White cover for the right rear of a round robot. Heights from the floor; azimuths from the front toward the right.
- Body: radius 213, drawn in above 880 on a 1,000 mm arc.
- Top: ends at a panel's plane that crosses the axis at 1,008.5 and rises 24° to the back.
- Front: the door's edge lies at azimuth 59.2.
- Back: meets its left neighbour at 180, under a narrow back cover. Leads pass there between 224 and 262 and above 955.
- Foot: the rear bumper's ledge lies at 92. Ahead of azimuth 72, the band from 227 to 257 stays open for a lidar.
- M4 screws, azimuth/height: 67.5/279, 122/238, 138.5/140, 165.5/110, 170/288, 170/556, 170/824.
- A hook block is bonded inside at azimuth 86, height 860.
- Knocked by trolleys, taken off for service. 150 a year.

A cover about a metre tall at 150 a year points to vacuum forming: one tool, 3 mm ABS, which takes knocks and paint. An injection tool of this size would not pay back.

The inside radius is 213.1 mm, 0.1 off the body. The shell spans azimuths 60.5 to 179.8 and is drawn off its tool along the middle, at 120. Its edges then lie 60 degrees from that line, so the walls still lean 30 degrees and release without slides.

The outline is laid out as seen along the same line, so a router trims it in one set-up. The front edge leaves about 5 mm to the door. The foot stands at 98 mm at the back, over the bumper's ledge, and sweeps up to 257 at the front, above the lidar's band. Two notches in the rear edge pass the leads and are hidden by the back cover.

Seven 4.5 mm holes take the screws.

CAD program (build123d, mm):

```python
"""Right shell. z is the height from the floor. It stands turned, with its middle (azimuth 120.15) along +x, so azimuths from +y toward +x are 30.15 degrees less than the brief's."""

import functools
import math
from build123d import *

BODY_R = 213
WALL = 3
GLUE = 0.1
SHELL_IN = BODY_R + GLUE
SHELL_R = SHELL_IN + WALL
TAPER_Z, TAPER_R = 880, 1000  # the body draws in above this height, on this radius
SHELL_FROM, SHELL_TO, SHELL_FOOT = 60.5, 179.8, 98
SHELL_MID = (SHELL_FROM + SHELL_TO) / 2  # the way it leaves its tool
SHELL_HEM = [(66, 257), (78, 256), (91, 250), (104, 236), (116, 210), (126, 175), (132, 138), (135, 112)]  # azimuth, height
SHELL_SHOULDER = [(60, 932), (61.2, 951), (64, 964), (69, 974)]
RELIEF_AZ, RELIEF_Z = 173.5, (224, 262, 955)  # notches under the back cover that pass the leads
WAIST_SCREWS, SKIRT_SCREWS, BACK_AZ = [(67.5, 279), (122, 238)], [(138.5, 140), (165.5, 110)], 170
SLOPE = 24
FASCIA_Z = 1008.5
SPLIT_Z = 575
WAIST_Z = 257
FLOOR_Z = 305
SHELF_T = 4
FLOOR_TOP = FLOOR_Z + SHELF_T
CEILING_Z = 2 * SPLIT_Z - FLOOR_TOP
MIDDLE_Z = SPLIT_Z - SHELF_T / 2
LUG_DROP = 17
CLEAR = {3: 3.4, 4: 4.5, 5: 5.5, 6: 6.6, 8: 9, 12: 13}


def sin(a):
    return math.sin(math.radians(a))


def cos(a):
    return math.cos(math.radians(a))


def polar(r, az, z=0):
    return Vector(r * sin(az), r * cos(az), z)


def facing(at, way, x=None):
    """A place whose z points this way."""
    return Location(Plane(origin=at, z_dir=way, x_dir=x))


def radial(r, az, z, out=1):
    return facing(polar(r, az, z), polar(out, az), polar(1, az + 90))


def body_radius(z, r=BODY_R):
    rise = max(z - TAPER_Z, 0)
    return BODY_R - TAPER_R + math.sqrt((TAPER_R + r - BODY_R) ** 2 - rise ** 2)


@functools.cache
def barrel(r, seam=180, foot=60):
    """The body as one solid of revolution, with the radius r at its straight part."""
    with BuildPart() as solid:
        with BuildSketch(Plane((0, 0, 0), polar(1, seam), polar(1, seam + 90))):
            with BuildLine():
                crown = CenterArc((BODY_R - TAPER_R, TAPER_Z), TAPER_R + r - BODY_R, 0, 15)
                Polyline(crown @ 1, (0, (crown @ 1).Y), (0, foot), (r, foot), crown @ 0)
            make_face()
        revolve(axis=Axis.Z)
    return solid.part


def rim(az, r, below=0):
    """Where the body's skin meets the top panel's plane, or one that lies below it."""
    z = FASCIA_Z
    for _ in range(8):
        z = FASCIA_Z - below / cos(SLOPE) - body_radius(z, r) * cos(az) * sin(SLOPE) / cos(SLOPE)
    return polar(body_radius(z, r), az, z)


def shell_outline():
    """A white shell's trim line, as seen along the way it leaves its tool."""
    def seen(az, z, r=SHELL_R):
        return body_radius(z, r) * sin(SHELL_MID - az), z
    middle = SHELL_R - WALL / 2
    with BuildSketch() as outline:
        with BuildLine():
            hem = Spline(*[seen(*p) for p in SHELL_HEM])
            heel = Spline(hem @ 1, seen(141, SHELL_FOOT), tangents=(hem % 1, (-1, 0)))
            toe = Spline(seen(SHELL_FROM - 0.5, WAIST_Z + 12), hem @ 0, tangents=((-0.1, -1), hem % 0))
            top = Spline(*[seen(*p) for p in SHELL_SHOULDER], *[seen(az, rim(az, middle).Z, middle) for az in range(78, 175, 12)])
            (low, high, upper), edge = RELIEF_Z, seen(RELIEF_AZ, 0)[0]
            FilletPolyline((-SHELL_R, low), (edge, low), (edge, high), (-SHELL_R, high), radius=10)
            FilletPolyline((-SHELL_R, upper), (edge + 5, upper), top @ 1, radius=10)
            Polyline(heel @ 1, (-SHELL_R, SHELL_FOOT), (-SHELL_R, low))
            Line((-SHELL_R, high), (-SHELL_R, upper))
            Polyline(top @ 0, (SHELL_R, (top @ 0).Y), (SHELL_R, (toe @ 0).Y), toe @ 0)
        make_face()
    return outline.sketch


LUG_Z = [z - LUG_DROP for z in (FLOOR_Z, MIDDLE_Z, CEILING_Z)]
SHELL_HOLES = [*WAIST_SCREWS, *SKIRT_SCREWS, *[(BACK_AZ, z) for z in LUG_Z]]
SHELL_PLANE = SHELL_R * cos(SHELL_MID - SHELL_FROM)


@functools.cache
def make_right_shell():
    outside, inside, outline = barrel(SHELL_R, 270), barrel(SHELL_IN, 270, 50), shell_outline()
    with BuildPart() as shell:
        add(outside)
        add(inside, mode=Mode.SUBTRACT)
        with BuildSketch(Plane.YZ.offset(SHELL_PLANE)):
            add(outline)
        extrude(amount=SHELL_R, mode=Mode.INTERSECT)
        with Locations(*[radial(SHELL_R, az - SHELL_MID + 90, z) for az, z in SHELL_HOLES]):
            Hole(CLEAR[4] / 2, 2 * WALL)
    return shell.part


result = make_right_shell()
```
